- Closes the ball of the thumb on a prosthetic hand, round the rubber gaiter through which the thumb comes out.
- Datum: wrist axis at the forearm's rim; x to the little finger, palm to −y, z to the fingers.
- Outer skin continues the palm's: at z 21 it reaches x −38.5 and y −25.5, at z 47 x −43 and y −19.5.
- Gaiter: its neck is about 47 wide and 54 high, from z 3 to 57. It faces 33° from the palm's front toward the thumb side, and is bonded here.
- Palm shell: 1.7 mm thick; meets this part along a curved seam that falls from z 66 at the thumb side to the wrist.
- Back cover: meets this part on the thumb side, along a seam that weaves between the screws of the two: it lies at y 1.2 at z 63.5, at y 9.3 at z 55, at y 4.2 at z 34, and at y 9.5 from z 11 down.
- Frame: a flat at x −40.4 with an M2 thread at y 6, z 55.
- Has to go on over the thumb's bracket, before the thumb and the palm shell.
- Handled all day; 100 a year.

This is a doubly curved skin with a large hole, needed 100 times a year. Sintering in PA12 makes it without a mould. It is then tumbled and painted to match the other covers.

The wall is 1.7 mm, like the shell it meets. On the frame's flat it is thicker, which lets the screw head sink almost flush, on a 1.2 mm seat.

The opening leaves little material for screws, and there is only one thread to use. The inner edge therefore carries a lip, 1 mm thick, which reaches 2.5 mm past the edge, under the palm shell. Once the shell is on, it traps that edge, and a single screw holds the other side. The lip lies 0.1 mm beneath the shell's inner face, so from z 26 to 58, where the lip runs, this edge can't stand proud of the shell. Below z 26 it has no lip and can be pulled out. Nor does anything back the edge from inside: a firm push still bends it in below the shell.

A rounded border rises 0.7 mm round the opening. It stiffens the free edge and gives the gaiter's neck more height to bond to. A 0.3 mm gap along the seam absorbs the scatter of sintering and paint.

The part in build123d (millimetres):

```python
"""Thumb cover."""

import math
from functools import cache
from build123d import *

FAR = 150
PALM = [  # z, thumb side, little-finger side, front, back, widest line, fullness of the two front corners and of the back
    (0.6, -27.5, 27.5, -27.5, 27.5, 0, 2, 2, 2),
    (5, -30.5, 30.5, -28, 28, 1.5, 2.1, 2.1, 2.1),
    (11, -34, 33.5, -27.5, 27, 3.5, 2.3, 2.3, 2.3),
    (21, -38.5, 36.5, -25.5, 25.5, 5.5, 2.7, 2.7, 2.3),
    (34, -42, 39, -22.5, 24, 6.5, 3.2, 3.1, 2.3),
    (47, -43, 40, -19.5, 23, 6.5, 4, 3.3, 2.4),
    (59, -43, 41, -16, 22.5, 6.5, 4.6, 3.6, 2.6),
    (70, -42, 41, -12, 22, 6.5, 4.5, 4, 3.2),
    (81, -41.5, 41, -10.5, 21.5, 6.5, 4.5, 4.5, 4),
]
WALL, SIDE_WALL, SEAM_GAP = 1.7, 2.6, 0.3
SEAMS = {  # by side: the screws (y, z), whose tab comes first, how far a tab reaches past its screw, its radius, and the seam's last bend (y, z)
    1: dict(screws=[(3.8, 56.5 - 11.5 * k) for k in range(4)], first=-1, reach=4, r=5.2, foot=(3.8, 11)),
    -1: dict(screws=[(3, 72), (4.5, 63.5), (6, 55), (7.5, 34)], first=1, reach=3.3, r=3.3, foot=(9.5, 11)),
}
COVER_SEAT = 1.2
SHOULDER = [(-4.5, 90, 0), (5.5, 78.5, 10), (-16, 43, -31.4), (12, 58, 0), (15, 58, 0), (15, 90, 0)]  # where the chassis shows: arcs, (y, z, radius)
SHOULDER_X = 33
BELLOWS_LIP = [(-0.6, 0.6), (0.5, 0.7), (1.5, 0.4), (2.4, -0.15)]
THENAR_TURN = -33  # the bellows' opening looks this way from the palm's front
THENAR_LIP_Y = -10.6  # where the thumb cover's lip ends
THENAR_SEAM = [(-50, 66.5), (-35, 66.2), (-20, 65.6), (-8, 63.5), (3, 58), (14.5, 48), (22, 35), (25.2, 18), (22, -3)]
OPENING = [(-16, 57.5), (2, 47), (14, 29), (14, 11), (-3, 3.2), (-22, 8), (-33, 27), (-32, 49)]
BASE_D = 50


def turn(point, angle):
    """A point of a plane, turned about the origin."""
    c, s = math.cos(math.radians(angle)), math.sin(math.radians(angle))
    return (point[0] * c - point[1] * s, point[0] * s + point[1] * c)


def plus(a, b):
    return tuple(p + q for p, q in zip(a, b))


def heading(a, b):
    return math.degrees(math.atan2(b[1] - a[1], b[0] - a[0]))


def belt(*arcs):
    """The face inside a taut belt that runs anticlockwise round circles (x, y, radius); a negative radius is a hollow."""
    runs, edges = [], []
    for a, b in zip(arcs, arcs[1:] + arcs[:1]):
        way = heading(a, b) + math.degrees(math.asin(max(-1, min(1, (a[2] - b[2]) / math.dist(a[:2], b[:2])))))
        runs.append((plus(a, turn((0, -a[2]), way)), plus(b, turn((0, -b[2]), way)), turn((1, 0), way)))
    for (start, end, way), following in zip(runs, runs[1:] + runs[:1]):
        if math.dist(start, end) > 1e-6:
            edges.append(Edge.make_line(start, end))
        if math.dist(end, following[0]) > 1e-6:
            edges.append(Edge.make_tangent_arc(end, way, following[0]))
    return Face(Wire(edges))


def polygon(points, radius=0):
    face = Face(Wire.make_polygon(points))
    face = face if face.normal_at().Z > 0 else Face(Wire.make_polygon(points[::-1]))
    return face.fillet_2d(radius, face.vertices()) if radius else face


def oblong(x0, x1, y0, y1, radius=0):
    return polygon([(x0, y0), (x1, y0), (x1, y1), (x0, y1)], radius)


def across(face, x0, x1=None, mode=Mode.ADD):
    """Extrudes a (y, z) outline from x0 to x1, or x0 wide about the middle."""
    x0, x1 = (-x0 / 2, x0 / 2) if x1 is None else (x0, x1)
    return extrude(Plane.YZ.offset(x0) * face, x1 - x0, dir=(1, 0, 0), mode=mode)


def upright(face, z0, z1, mode=Mode.ADD, frame=Location()):
    """Extrudes an (x, y) outline from z0 to z1 of a frame."""
    return extrude(frame * Pos(0, 0, z0) * face, z1 - z0, dir=Plane(frame).z_dir, mode=mode)


def turned(points, frame=Location(), mode=Mode.ADD):
    """Revolves an (r, z) outline about a frame's z."""
    return revolve(frame * (Plane.XZ * polygon(points)), Axis(frame.position, Plane(frame).z_dir), mode=mode)


def seat(at, out=(0, 0, 1)):
    """A frame on a face, with z pointing out of it."""
    return Plane(origin=at, z_dir=out).location


def hoop(points):
    return Wire([Edge.make_spline([Vector(p) for p in points], periodic=True, parameters=list(range(len(points) + 1)))])


def skinned(*runs, ends=()):
    """The solid inside lofts through runs of rings, and flat ends."""
    faces = [face for run in runs for face in Shell.make_loft([hoop(ring) for ring in run], ruled=len(run) == 2).faces()]
    return Solid(Shell(faces + [Face(hoop(ring)) for ring in ends])).fix()


def even(rows, count=24):
    """Rows (height, diameter, ...) at even steps along a smooth curve through the given ones, so that a loft doesn't bulge."""
    steps = [math.hypot(b[0] - a[0], (b[1] - a[1]) / 2) for a, b in zip(rows, rows[1:])]
    rates = [[(q - p) / h for p, q in zip(a, b)] for a, b, h in zip(rows, rows[1:], steps)]
    slopes = [rates[0], *([2 * p * q / (p + q) if p * q > 0 else 0 for p, q in zip(a, b)] for a, b in zip(rates, rates[1:])), rates[-1]]
    for i in range(count):
        s, k = i * sum(steps) / (count - 1), 0
        while k < len(steps) - 1 and s > steps[k]:
            s, k = s - steps[k], k + 1
        t, h = s / steps[k], steps[k]
        yield [a + t * t * (3 - 2 * t) * (b - a) + t * (1 - t) * h * ((1 - t) * p - t * q) for a, b, p, q in zip(rows[k], rows[k + 1], slopes[k], slopes[k + 1])]


def side_x(side, z):
    """Where the covers bear on the chassis."""
    low, high = next((a, b) for a, b in zip(PALM, PALM[1:]) if z <= b[0])
    k = 2 if side > 0 else 1
    return low[k] + (high[k] - low[k]) * (z - low[0]) / (high[0] - low[0]) - side * SIDE_WALL


X = Vector(1, 0, 0)
FRONT = Plane.XZ.location
THENAR = Rot(0, 0, THENAR_TURN) * FRONT
COVER_SEATS = [seat((side_x(side, z), y, z), X * side) for side, seam in SEAMS.items() for y, z in seam["screws"]]


@cache
def palm_skin(inset=0):
    """The palm's outer body, or the room that lies so far inside it."""
    hoops, rows = [], list(even(PALM, 20))
    for k, (z, left, right, front, back, widest, thenar, ulnar, dorsal) in enumerate(rows):
        points, half = [], (right - left) / 2
        for c, s in (turn((1, 0), 105 + 15 * i) for i in range(24)):
            n, deep = (dorsal, back - widest) if s > 0 else (ulnar if c > 0 else thenar, widest - front)
            r = (abs(c) ** n + abs(s) ** n) ** (-1 / n)
            out = Vector(math.copysign(abs(c) ** (n - 1), c) / half, math.copysign(abs(s) ** (n - 1), s) / deep).normalized()
            past = inset / 4 * ((k == len(rows) - 1) - (k == 0))
            points.append(Vector(left + half + half * r * c, widest + deep * r * s, z + past) - out * inset)
        hoops.append(hoop(points))
    return Solid.make_loft(hoops)


def on_palm(start, out):
    """Where a ray leaves the palm, and the way that the skin faces there."""
    return max(palm_skin().find_intersection_points(Axis(start, out)), key=lambda hit: out.dot(hit[0]))


def raised_border(edge, frame, section, count):
    """A blend that rises from the palm's skin round an outline, which is seen along a frame's z."""
    plane, sections = Plane(frame), []
    section = [*section, (section[-1][0], -WALL / 2), (section[0][0], -WALL / 2)]
    line = [on_palm(plane.from_local_coords(edge @ (k / count)), plane.z_dir) for k in range(count)]
    for k, (point, normal) in enumerate(line):
        away = (line[(k + 1) % count][0] - line[k - 1][0]).cross(normal).normalized()
        sections.append([on_palm(point + away * far, normal)[0] + normal * high for far, high in section])
    *top, outer, inner = zip(*sections)
    return skinned(top, [top[-1], outer], [outer, inner], [inner, top[0]])


def between_sides():
    """Seen from the front: what lies between the two flats that the covers are screwed to."""
    edge = lambda side: [(side * BASE_D, 0), (side * BASE_D, PALM[2][0]), *((side_x(side, row[0]), row[0]) for row in PALM[2:]), (side_x(side, PALM[-1][0]), FAR)]
    return polygon(edge(1) + edge(-1)[::-1])


def thenar_outline(grow=0):
    with BuildSketch() as outline:
        with BuildLine():
            seam = Spline(*(plus(p, turn((grow, 0), heading((-20, 20), p))) for p in THENAR_SEAM))
            Polyline(seam @ 1, ((seam @ 0).X, (seam @ 1).Y), seam @ 0)
        make_face()
    return outline.face()


def seam_cut(keep):
    """Cuts along the seams that weave between the side screws; keep is -1 for the palm's side, 1 for the back."""
    for side, s in SEAMS.items():
        ways = [s["first"] * (-1) ** k for k in range(len(s["screws"]) + 1)]
        crests = [*((y + way * s["reach"], z) for (y, z), way in zip(s["screws"], ways)), s["foot"]]
        arcs = [(y - way * s["r"], z, -keep * way * s["r"] - SEAM_GAP / 2) for (y, z), way in zip(crests, ways)]
        top, foot = (crests[k][0] + keep * SEAM_GAP / 2 for k in (0, -1))
        arcs = [(keep * FAR, FAR, 0), (top, FAR, 0), *arcs, (foot, -1, 0), (keep * FAR, -1, 0)]
        across(oblong(-FAR, FAR, -1, FAR) - belt(*arcs[::keep]), 0, side * FAR, Mode.SUBTRACT)


@cache
def palm_room():
    with BuildPart() as room:
        add(palm_skin(WALL))
        upright(between_sides(), -FAR, FAR, Mode.INTERSECT, FRONT)
    return room.part


def cover_openings():
    across(belt(*SHOULDER), SHOULDER_X, FAR, Mode.SUBTRACT)
    with BuildPart(mode=Mode.PRIVATE) as hole:
        turned([(0, -1), (1.15, -1), (1.15, COVER_SEAT), (2.2, COVER_SEAT), (2.2, 5), (0, 5)])
    add([place * hole.part for place in COVER_SEATS], mode=Mode.SUBTRACT)


with BuildPart() as lip:  # tucks under the palm shell
    add(palm_skin(WALL + 0.1))
    upright(thenar_outline(2.5) & oblong(-5, FAR, 26, 58), 0, FAR, Mode.INTERSECT, THENAR)
    upright(oblong(-FAR, FAR, THENAR_LIP_Y, FAR), 0, FAR, Mode.SUBTRACT)
with BuildPart() as root:
    add(palm_skin(WALL - 0.5))
    upright(thenar_outline(-0.5) & oblong(-4, FAR, 27, 57), 5, FAR, Mode.INTERSECT, THENAR)
with BuildPart() as cover:
    add(palm_skin())
    add(raised_border(hoop(OPENING), THENAR, BELLOWS_LIP, 32))
    seam_cut(-1)
    upright(thenar_outline(), -3, FAR, Mode.INTERSECT, THENAR)
    add(palm_room(), mode=Mode.SUBTRACT)
    add(root.part + lip.part - palm_skin(WALL + 1.1))
    upright(Face(hoop(OPENING)), 0, FAR, Mode.SUBTRACT, THENAR)
    cover_openings()

result = cover.part
```
